- Bearing housing for the arm shaft of a home robot, with a place for the board that reads the shaft's angle.
- It sits against the inner face of a 2 mm steel plate; that face is z = 0, and the housing extends toward −z. In mm: the plate has a 20.5 hole on the axis and four 3.2 holes on a 40 circle, at 45° to the horizontal.
- Two bearings 15 × 24 × 5: z = 0 to −5 and −23 to −28. The shaft slides in from the −z end, and its 17.5 head bears on the inner ring there.
- The angle board, 48 × 22 × 1.6, has its face at z = −34.8 and two 3.2 holes at ±20, horizontally.
- A motor lies below, from 33 under the axis.
- Overload: 12 N on the shaft at z = 67 and 70 N from a gear at z = 10.
- Room air, dry to humid. Quantity: 4,000 a year.

At overload the bearing next to the plate carries (12 × 92.5 + 70 × 35.5)/23 = 156 N. That is light enough for plastic, and moulding combines bearing tube, flange and board posts in one piece. The material is PBT with 30 % glass. It takes up hardly any moisture, so a pressed bearing stays tight in humid air.

Moulded seats wouldn't be round or in line enough. Both are bored afterwards, 0.06 mm under the bearing's 24 mm. Between them the bore narrows to 21.4 mm, which gives each bearing a shoulder. The wall round the seats is 2.5 mm.

A 49 mm square flange stands at mid height, where the mould parts, so the tube can taper both ways. Four bosses run from it up to the plate, each tied to the tube by a rib, and take thread-forming screws. The flange's lower edge stays over 8 mm clear of the motor.

Two more posts reach from the flange to z = −34.8. They set the sensor's distance from the shaft's end without spacers.

The model, in CadQuery:

```python
"""Shoulder housing."""

import math
import cadquery as cq

THIN_WALL = 2.5
DRAFT = 1
PILOT = 2.3
BOSS = 6
BEARINGS = {"6900": (10, 22, 6, 13.8), "6802": (15, 24, 5, 17.9), "6805": (25, 37, 7, 28.8), "F6801": (12, 21, 5, 14.9)}  # bore, outside, width, inner ring
ANGLE_HOLES = 40
MAGNET = (8, 2.5)
MAGNET_SEAT = 0.5
SHOULDER_HOUSING_L = 28
SHOULDER_SCREW_R = 20
HOUSING_FLANGE = -12.5
SHAFT_HEAD = (17.5, 2)
PRESS = {"6802": 0.06, "6805": 0.09}  # by which a moulded housing is bored under size
UP = (0, 0, 1)
DOWN = (0, 0, -1)


def polar(r, angle, z=0):
    return (r * math.cos(math.radians(angle)), r * math.sin(math.radians(angle)), z)


def slope(angle):
    return math.tan(math.radians(angle))


def on_circle(r, count, first=45):
    return [polar(r, first + k * 360 / count)[:2] for k in range(count)]


def rod(at, way, d, length, draft):
    """A round solid, d across at its start; with draft it widens along its way."""
    return cq.Solid.makeCone(d / 2, d / 2 + length * slope(draft), length, cq.Vector(*at), cq.Vector(*way))


def pilot(at, way, length, d=PILOT):
    """The cored hole for a thread-forming screw, from its mouth inward."""
    return rod(at, way, d + 0.15, length, -0.6)


def tapered(plane, size, radius, length, draft):
    """A rounded block on the plane that widens along its normal."""
    grow = length * slope(draft)
    start = cq.Sketch().rect(*size).vertices().fillet(radius).reset()
    end = cq.Sketch().rect(size[0] + 2 * grow, size[1] + 2 * grow).vertices().fillet(radius + grow).reset()
    return cq.Workplane(plane).placeSketch(start, end.moved(cq.Location((0, 0, length)))).loft(ruled=True)


def turned(points):
    """A solid of revolution from (radius, height) corners."""
    return cq.Workplane("XZ").polyline(points).close().revolve(360, (0, 0), (0, 1))


def seat_bore(bearing, length, stock):
    """The room for a bearing at each end of a housing that runs from z = 0 down, with a shoulder between them. stock: what the mould leaves for boring."""
    _, outside, width, _ = BEARINGS[bearing]
    r, waist = (outside - PRESS[bearing]) / 2, outside / 2 - 1.3
    half = [(r + 0.3, 0), (r - stock, 0.6 + 2 * stock), (r - stock, width), (waist + 0.15, width)]
    return turned([(0, 0), *[(a, -z) for a, z in half], (waist, -length / 2), *[(a, z - length) for a, z in half[::-1]], (0, -length)])


def keg(d, top, middle, bottom):
    """A round body that is widest at the mould's parting."""
    return turned([(0, top), (d / 2, top), (d / 2 + (top - middle) * slope(0.6), middle), (d / 2, bottom), (0, bottom)])


def flanged_housing(bearing, length, screw_r, stock):
    """A bearing tube with a flange at mid height, and bosses that reach up to the plate at z = 0."""
    middle = HOUSING_FLANGE
    side = max(screw_r * 1.414 + 10, BEARINGS[bearing][1] + 25 if screw_r < 25 else 0)
    flange = tapered(cq.Plane((0, 0, middle), (1, 0, 0), DOWN), (side, side), 6, THIN_WALL, DRAFT)
    housing = keg(BEARINGS[bearing][1] + 5, 0, middle - THIN_WALL, -length).union(flange)
    for x, y in on_circle(screw_r, 4):
        housing = housing.union(rod((x, y, 0), DOWN, BOSS, 1 - middle, 0.6))
    for angle in range(45, 360, 90):
        plane = cq.Plane(polar(screw_r - 5, angle, -2), polar(1, angle), DOWN)
        housing = housing.union(tapered(plane, (8, 1.6), 0.3, -1 - middle, DRAFT))
    for x, y in on_circle(screw_r, 4):
        housing = housing.cut(pilot((x, y, 0), DOWN, 16))
    return housing.cut(seat_bore(bearing, length, stock))


SENSOR_GAP = 2.8  # from a magnet to the face of its angle board
SHOULDER_BOARD = -SHOULDER_HOUSING_L - SHAFT_HEAD[1] + MAGNET_SEAT - MAGNET[1] - SENSOR_GAP
stock = 0

housing = flanged_housing("6802", SHOULDER_HOUSING_L, SHOULDER_SCREW_R, stock)
for x, y in on_circle(ANGLE_HOLES / 2, 2, 0):
    housing = housing.union(rod((x, y, SHOULDER_BOARD), UP, BOSS, -14 - SHOULDER_BOARD, 0.6))
    housing = housing.cut(pilot((x, y, SHOULDER_BOARD), UP, 19.8))

result = housing
```
